When a robot's drawer unlocks, a spring must push it out 15 mm so that a hand can grip it, and this is the moving piece between spring and drawer. It slides in a brass sleeve with an 8.5 bore, whose front end is a 3 mm wall with a 6 mm hole; measured from that wall's inner face, the shut drawer's back lies 6.5 ahead and can be pressed 1.5 further in, and a plug 56 behind backs the spring, which is 8.2 outside, 37 long when shut, and pushes with 16 N falling to 11. The sleeve is loaded from the rear, runs dry and indoors, and 600 pieces are needed each year.

Two diameters do the work: a rod of 5.9 through the front hole, and a head of 8.4 in the bore. Each has 0.1 play, and together they keep the plunger straight without a separate guide.

The head is also the stop. With the drawer shut its front face must stand 15 behind the wall; it then travels exactly 15 and lands on the brass. The spring's front end lies 56 - 37 = 19 behind the wall, so the head is 4 thick. The rod bridges 15 + 6.5 = 21.5 to the drawer's back.

Free-cutting stainless steel turns well, doesn't rust and runs dry on brass. The piece is turned on the bar, parted off and faced in a second set-up. A 1 mm chamfer on the nose keeps a sharp edge off the drawer's back, and the head's rear edge has one of 0.5. Fully out, head and rod are guided over only 7 mm, which is enough for a straight push.

The part in CadQuery (millimetres):

```python
"""Ejector plunger. z is its axis and points to the rear; z = 0 lies 10 behind the inner face of the sleeve's front wall."""

import cadquery as cq

THIN = 1.52
CORE = {2.5: 2.05, 3: 2.5, 4: 3.3, 5: 4.2, 6: 5, 8: 6.8, 10: 8.5}
LEAD = 0.5
BULKHEAD_Y = 185
BULKHEAD_REAR = BULKHEAD_Y + THIN
DRAWER_BACK = 170
STRIKE_Y = DRAWER_BACK - BULKHEAD_REAR
EJECTOR_STROKE = 15
EJECTOR_NOSE = -13
EJECTOR_WALL = 3
PISTON_LENGTH = 4
PLUNGER_D = 6
PISTON_Y = EJECTOR_NOSE + EJECTOR_WALL + EJECTOR_STROKE

piece = (
    cq.Workplane("XY", origin=(0, 0, STRIKE_Y))
    .circle((PLUNGER_D - 0.1) / 2)
    .extrude(PISTON_Y - STRIKE_Y)
    .faces("<Z")
    .edges()
    .chamfer(1)
    .faces(">Z")
    .workplane()
    .circle((CORE[10] - 0.1) / 2)
    .extrude(PISTON_LENGTH)
    .faces(">Z")
    .edges()
    .chamfer(LEAD)
)

result = piece
```
